Each end of a small gripper's body, a face 27 mm long and 27 mm high, needs an outer plate that clamps a 0.5 mm sheet guard and shuts the 14 × 18 mm grease hatch in it, centred 10 mm behind the front edge at mid-height. Two M2 countersunk screws with 90° heads, 3.8 mm across and 1.2 mm deep, hold it at 20.5 mm from the front edge and 6 mm above and below the middle; their heads must not stand out, the guard below has 3.4 mm holes for them, and there is 3 mm of room outside the guard. It comes off by hand for greasing, sees only indoor air, and is needed 2,000 times a year.

Nothing loads this plate but its own screws, so it is plain DC01 sheet, laser-cut, tumbled and nickel-plated against rust. At 26.7 × 26.4 mm it stays just inside the body's outline, so no edge catches, and it covers the hatch with several millimetres all round.

The sheet is 0.8 mm thick, less than the depth of a screw head. The countersink is 4.4 mm wide at the surface, which sets the heads flush, and their cones run on into the guard's larger holes. The hole itself is 3.1 mm rather than a close fit on M2. That stops the cone 0.65 mm down and leaves a 0.15 mm land instead of a knife edge. The outer edge is rounded to 0.2 mm for the hands that take it off.

CAD program (OpenSCAD, mm):

```openscad
// End cover.

$fn = 96;

COVER_L = 26.7;
COVER_H = 26.4;
COVER_T = 0.8;
COVER_CORNER = 0.6;
COVER_EDGE = 0.2;
COVER_SCREW_X = 20.5;
COVER_SCREW_Z = 6;
COVER_SINK = 4.4;
COVER_HOLE = 3.1;  // wide, so that the countersink leaves a land
SIDES = [-1, 1];
eps = 0.01;

// Round post with its top edge filleted
module corner_post() {
    rotate_extrude()
        hull() {
            square([COVER_CORNER, COVER_T - COVER_EDGE]);
            square([COVER_CORNER - COVER_EDGE, COVER_T]);
            translate([COVER_CORNER - COVER_EDGE, COVER_T - COVER_EDGE])
                circle(r = COVER_EDGE);
        }
}

module plate() {
    hull()
        for (x = [COVER_CORNER, COVER_L - COVER_CORNER], side = SIDES)
            translate([x, side * (COVER_H / 2 - COVER_CORNER), 0])
                corner_post();
}

// Through hole with a 90 degree countersink at the top
module screw_hole() {
    hole_r = COVER_HOLE / 2;
    sink_r = COVER_SINK / 2;
    rotate_extrude()
        polygon([
            [0, -eps],
            [hole_r, -eps],
            [hole_r, COVER_T - (sink_r - hole_r)],
            [sink_r + eps, COVER_T + eps],
            [0, COVER_T + eps]
        ]);
}

difference() {
    plate();
    for (row = SIDES)
        translate([COVER_SCREW_X, row * COVER_SCREW_Z, 0])
            screw_hole();
}
```
